- Job: stop fragments of a burst centrifuge rotor that fly up or out above the fixed guard ring. The rotor stores 2.6 kJ.
- Datum: rotor axis, z up from the bench, lid shut.
- The fixed ring, of inner radius 82, ends at z 104; leave no level gap above it.
- Chamber wall at that height: radius 76.7. Air must get out between it and this part.
- Rotor: radius 65 at z 102, narrower above; a knob of radius 10.6 reaches z 135.
- It hangs in a plastic dome of radius 73.5 with its ceiling at z 140 and an 8 mm corner radius.
- Three bosses on radius 45, at 60°, 180° and 300°, for 3.5 mm screws.
- Air and a line of sight come down the axis, 20 mm wide or more.
- The lid swings about x -88, z 111.75.
- Ethanol wiping; 4,000 a year.

Steel that stretches far before it tears absorbs the most energy, so this is a cup of soft DC01. Spinning needs only one former, where deep drawing needs a matched die. Powder coat keeps ethanol and spills off the steel.

- Outside radius 73 mm leaves 3.7 mm to the chamber wall for air. As the lid swings, the front of the rim moves out by only 0.3 mm.
- The rim at z 102 overlaps the ring by 2 mm, which closes the level path. It stands 9 mm inside the ring, though, and fragments leave along the tangent, which runs about 17.5 mm from under the rim to the ring. A small one that rises by more than about 7° can therefore pass under the rim and over the ring. The rim must come down to z 98: that makes the overlap 6 mm and the angle about 16°, and leaves 4.9 mm to the rotor and 3.5 mm to the chamber wall. The burst test must watch the gap that remains.
- The wall is 1.5 mm thick: about 20,000 mm³ × 300 MPa × 0.25 strain = 1.5 kJ, but only if the cup is annealed after spinning and before coating. Spinning draws a blank of about 200 mm in to 146 mm at the rim, which hardens the steel and uses up much of its stretch. Even annealed, the wall takes less than the whole rotor's energy, so a burst test must decide.
- The top's inner face at z 138.5 clears the knob by 3.5 mm.
- An 8.5 mm corner spins easily and fits inside the dome's.
- A 22 mm eye serves air and sight; three 4 mm holes are drilled afterwards.

CAD program (build123d, mm):

```python
"""Lid guard. A steel cup over the rotor. Air enters by its eye and leaves between its rim and the bowl."""

from math import cos, radians, sin
from build123d import *

WALL = 2.5
DECK = 108
GUARD_TOP = DECK - WALL - 1.5
DOME_TOP = 140
CUP_R, CUP_T, CUP_CORNER, CUP_LOW, CUP_EYE = 73, 1.5, 8.5, GUARD_TOP - 2, 22  # the lid's steel guard ends inside the guard ring
CUP_SCREWS = [(45 * cos(radians(a)), 45 * sin(radians(a))) for a in (60, 180, 300)]
LOW = (Align.CENTER, Align.CENTER, Align.MIN)

with BuildPart() as part:
    with Locations((0, 0, CUP_LOW)):
        Cylinder(CUP_R, DOME_TOP - CUP_LOW, align=LOW)
    fillet(edges().sort_by(Axis.Z)[-1], CUP_CORNER)
    offset(amount=-CUP_T, openings=faces().sort_by(Axis.Z)[0])
    with BuildSketch(Plane.XY.offset(DOME_TOP)):
        Circle(CUP_EYE / 2)
        with Locations(*CUP_SCREWS):
            Circle(2)
    extrude(amount=-CUP_T, mode=Mode.SUBTRACT)

result = part.part
```
